Our battery module lies in a rack or stands on edge by a desk, and its badge must read upright both ways. This part is the square that carries the badge. The user takes it out with a fingernail, turns it a quarter and pushes it back, with no tools.

All sizes are in mm from the middle of the badge's front face. The window round it is 76 square with 3.5 corners, and the badge should lie flush. On the window's left and lower edges are fingernail notches, 21 long and 1.8 deep.

Behind the window is a carrier plate, 2.5 thick, with its front 9.5 back from the face. It has four openings, one toward each side, 3 wide and 10.4 long, with their outer edges 28.1 from the middle. Behind the plate is free space.

The badge sits on a glossy front panel and should match it. Use is indoors at 0 to 40 °C, near 48 V wiring. Plan for 4,000 a year.

Being turned by hand calls for a square part with its own snaps. It is injection moulded in PC-ABS V0, in a polished mould so that it matches the panel round it.

The cap is 74 mm square, which leaves 1 mm all round in the window. Its face and rim are 2 mm thick, and the rim stands on the carrier 9.5 mm back, which sets the face flush.

Two hooks, 10 mm wide and 1 mm thick at the root, enter opposite openings. Each must bend 0.45 mm to pass. Over 10.5 mm of length that strains it by 1.5 x 1 x 0.45 / 10.5² = 0.6%, which is mild for this plastic. The catch slopes at 45° on its holding side, so a pull on the face frees it.

The gloss of the face sets the hooks' thickness. At 1.4 mm they would be 70% as thick as the face they stand on, and likely to show as sink marks; about half is the limit there, and 1 mm is half. Their inner side leans 0.3 mm toward the tip, so that they leave the mould.

Beside each hook the rim has a slot 12 mm wide. The mould's side cores pass there to form the catches. The slot also lets a fingernail in behind the face, and one of the two always lies at a notch.

The part in CadQuery (millimetres):

```python
"""Insert."""

import cadquery as cq

SKIN = 2.5
INSERT = 74
SEAT = 9.5  # from the face back to the carrier, where the rim stands
HOOK_X = 28


def cap(inset):
    side = INSERT - 2 * inset
    outline = cq.Sketch().rect(side, side).vertices().fillet(3.2 - inset)
    return (
        cq.Workplane("XZ", origin=(0, SEAT, 0))
        .placeSketch(outline)
        .extrude(SEAT - inset, taper=1)
        .faces("<Y")
        .edges()
        .fillet(0.6 if inset else 1)
    )


# the side cores pass here
passage = cq.Workplane("XY", origin=(-INSERT, 2, -6)).box(2 * INSERT, SEAT - 2, 12, centered=False)

catch = SEAT + SKIN
# snap hooks, sloped at 45 degrees behind so that a fingernail frees them,
# and half as thick as the face at the root, against sink marks
hook = (
    cq.Workplane("XY")
    .polyline([
        (HOOK_X - 1, 2), (HOOK_X, 2), (HOOK_X, catch), (HOOK_X + 0.55, catch + 0.55), (HOOK_X + 0.55, catch + 1),
        (HOOK_X - 0.2, catch + 3), (HOOK_X - 0.7, catch + 3),
    ])
    .close()
    .extrude(5, both=True)
)

result = cap(0).cut(cap(2)).cut(passage).union(hook).union(hook.mirror("YZ"))
```
